Two equal blades form the rail that leads tennis balls (65.4 to 68.6 mm) between our launcher's wheels. Even a ball that lies still must get in.

Datum: the gap's middle; x to the rear, y up. The wheels' axes are at (0, 84) and (0, -84), both with a radius of 65. The upper wheel pulls balls forward along the rail. The blades' inner faces are 34.5 mm apart. Three 6 mm screws carry them at (72.7, -37), (149.4, 51.3) and (146.1, 110.7).

Balls arrive from above, and may lie as far back as (130, 175). The launcher tilts back by up to 50.3°. Entering the gap, a ball presses 95 N on each blade. Up to y = 70, stay within 111 mm of (48, 62), as the battery lies just beyond at full tilt; above that, x may reach 165 up to y = 150, and 145 up to y = 175. We need 4,000 a year, for outdoor use.

At full tilt the last stretch runs uphill, so weight alone can't bring the ball in. The upper wheel has to take it while the rail still falls. I slope the ramp at 60°, which leaves almost 10° of fall at 50.3°.

Next comes an arc concentric with the upper wheel, 59.5 mm from its tread, between 60 and 42°. A ball on two edges 34.5 mm apart stands 60.5 to 64.0 mm high, so it is squeezed by 1.0 to 4.5 mm and driven on. A knee of 40 mm radius leads to a toe at 24° that turns it into the gap. The toe is cut back to 4 mm from the lower tread.

The ball also pushes the blades apart, with about 57 N at the toe, 32 mm from the nearest screw. That bends 5 mm sheet at some 19 MPa, which is low. The profile is flat, so 5052 cut by laser needs no tool.

The part in build123d (millimetres):

```python
"""Rail blade. Its tip reaches under the ball that lies farthest back. Its ramp is steeper than the highest pitch, so even a ball at rest rolls against the upper wheel,
which carries it along the rail and into the gap."""

import math
from build123d import *

LAUNCH_D = 130
LAUNCH_GAP = 38
WHEEL_RISE = (LAUNCH_D + LAUNCH_GAP) / 2
APRON_R = 69
RAIL_CENTRE, RAIL_R, RAIL_DEPTH, RAIL_ARC, RAIL_FLARE, RAIL_TIP, RAIL_T = (48, 62), 90.5, 19, 95, 44, 61, 5  # the blade's back and its flared upper end
RAIL_GAP, RAIL_GRIP = 59.5, (42, 60)  # first stage: between these angles behind the upper wheel's bottom, the rail presses balls of 65.4 to 68.6 (ITF) 1 to 4.5 against the tread
RAIL_BEND, RAIL_KNEE, RAIL_TOE, RAIL_TOE_L = 90, 40, 24, 40  # radii before and after the first stage; slope and length of the toe, which turns the ball into the gap
RAIL_ROD = 6


def polar(radius, angle):
    return radius * math.cos(math.radians(angle)), radius * math.sin(math.radians(angle))


def drill_sheet(part, holes, t):
    """A sheet with holes (x, y, diameter) through the face that lies on z = 0."""
    with BuildPart() as sheet:
        add(part)
        with BuildSketch():
            for x, y, d in holes:
                with Locations((x, y)):
                    Circle(d / 2)
        extrude(amount=t, mode=Mode.SUBTRACT)
    return sheet.part


def pan_holes(spots, d, y=0):
    return [(u, v - y, d) for u, v in spots]


def rail_point(radius, angle, along=0):
    """A point about the rail's centre, at an angle from its lowest point, and so far on along the tangent."""
    return tuple(Vector(RAIL_CENTRE) + polar(radius, angle - 90) + polar(along, angle))[:2]


RAIL_RODS = [rail_point(RAIL_R + 11.5, *spot) for spot in ((14,), (RAIL_ARC - 11,), (RAIL_ARC, RAIL_FLARE - 4))]

back, tip = RAIL_R + RAIL_DEPTH, RAIL_FLARE + RAIL_TIP
with BuildPart() as blade:
    with BuildSketch() as flat:
        with BuildLine():
            grip = CenterArc((0, WHEEL_RISE), LAUNCH_D / 2 + RAIL_GAP, RAIL_GRIP[0] - 90, RAIL_GRIP[1] - RAIL_GRIP[0])
            knee = JernArc(grip @ 0, -(grip % 0), RAIL_KNEE, RAIL_TOE - RAIL_GRIP[0])
            toe = PolarLine(knee @ 1, RAIL_TOE_L, RAIL_TOE + 180)
            chute = Line(rail_point(RAIL_R, RAIL_ARC), rail_point(RAIL_R, RAIL_ARC, tip), mode=Mode.PRIVATE)
            ramp = IntersectingLine(grip @ 1, grip % 1, chute)
            Polyline(ramp @ 1, *(rail_point(r, RAIL_ARC, along) for r, along in ((RAIL_R, tip), (RAIL_R + 7, tip), (back, RAIL_FLARE), (back, 0))))
            ThreePointArc(*(rail_point(back, a) for a in (0, RAIL_ARC / 2, RAIL_ARC)))
            Polyline(toe @ 1, rail_point(back, 0, -RAIL_DEPTH), rail_point(back, 0))
        make_face()
        fillet(flat.vertices().sort_by_distance(ramp @ 1)[0], RAIL_BEND)
        with Locations((0, -WHEEL_RISE)):
            Circle(APRON_R, mode=Mode.SUBTRACT)
        fillet(flat.vertices().sort_by(Axis.Y)[-2:], 2)
        fillet(flat.vertices().sort_by(Axis.X)[0], 1)
    extrude(amount=RAIL_T)

result = drill_sheet(blade.part, pan_holes(RAIL_RODS, RAIL_ROD + 0.4), RAIL_T)
```
